A caster fork has two sides; this is the side piece, and the same piece must serve left and right. With two forks on each robot we need 120 a year.

Datum: the middle of the crown's end. The crown is a 40 mm square steel tube with 3 mm walls, 114 mm long, and your part closes its end and is welded to it. The wheel axle, 20 mm thick with an M8 thread in its end, butts against your inner face 145 mm behind and 193 mm below the datum. The tyre is 100 mm wide and turns between the two sides.

At worst one side takes 590 N upward at the axle, with a lever of about 150 mm to the crown's lower edge, and 80 N sideways. The crown must be vented for welding and able to dry out, and the fork is painted afterwards. Mud, wet and stones.

Both neighbours lie in flat parallel planes, so a flat blade does the job, cut by laser from 4 mm S355 with no bend. That also makes it the same for both sides.

The blade slants straight from crown to axle. It is about 46 mm wide at the crown's lower corner and 38 mm at the round end. Upward load gives 590 × 151 / 1,386 mm³ = 64 MPa there. The sideways 80 N acts on the thin direction with 213 mm of lever and gives 140 MPa. Together that is 204 MPa against a yield of 355, so 4 mm is enough and leaves margin for stones.

The head stands 4 mm past the crown at the top, front and rear, as a ledge for the fillet weld. A 9 mm hole takes the axle's M8 screw. A 5 mm hole, 10 mm below the datum, opens into the crown: it vents the tube during welding and lets water out afterwards, all but the last few millimetres below it, which have to dry through it.

CAD program (build123d, mm):

```python
"""Fork blade."""

from build123d import *

CLEAR = {3: 3.4, 4: 4.5, 5: 5.5, 6: 6.6, 8: 9, 10: 11}  # ISO 273 medium clearance holes
TRAIL = 145
FORK_DROP = 230
CROWN = 40
CROWN_Z = -37
BLADE_T, BLADE_END_R = 4, 19


def circles(d, centres, plane=Plane.XY):
    with BuildSketch(plane) as sketch:
        with Locations(*centres):
            Circle(d / 2)
    return sketch.sketch


def blade_sketch():
    """In the blade's plane: the crown's middle is the origin, +x forward."""
    with BuildSketch() as sketch:
        half = CROWN / 2 + 4
        axle = Vector(-TRAIL, -FORK_DROP - CROWN_Z)
        across = Vector(-axle.Y, axle.X).normalized() * BLADE_END_R
        with BuildLine():
            Polyline(axle - across, (-half, -2), (-half, half), (half, half), (half, -half + 8), axle + across)
            ThreePointArc(axle + across, axle + axle.normalized() * BLADE_END_R, axle - across)
        make_face()
        fillet(sketch.vertices().sort_by(Axis.Y)[2:], 6)
        add(circles(CLEAR[8], [axle]), mode=Mode.SUBTRACT)
        add(circles(5, [(0, -10)]), mode=Mode.SUBTRACT)  # vent and drain of the crown
    return sketch.sketch


with BuildPart() as blade:
    extrude(blade_sketch(), BLADE_T)

result = blade.part
```
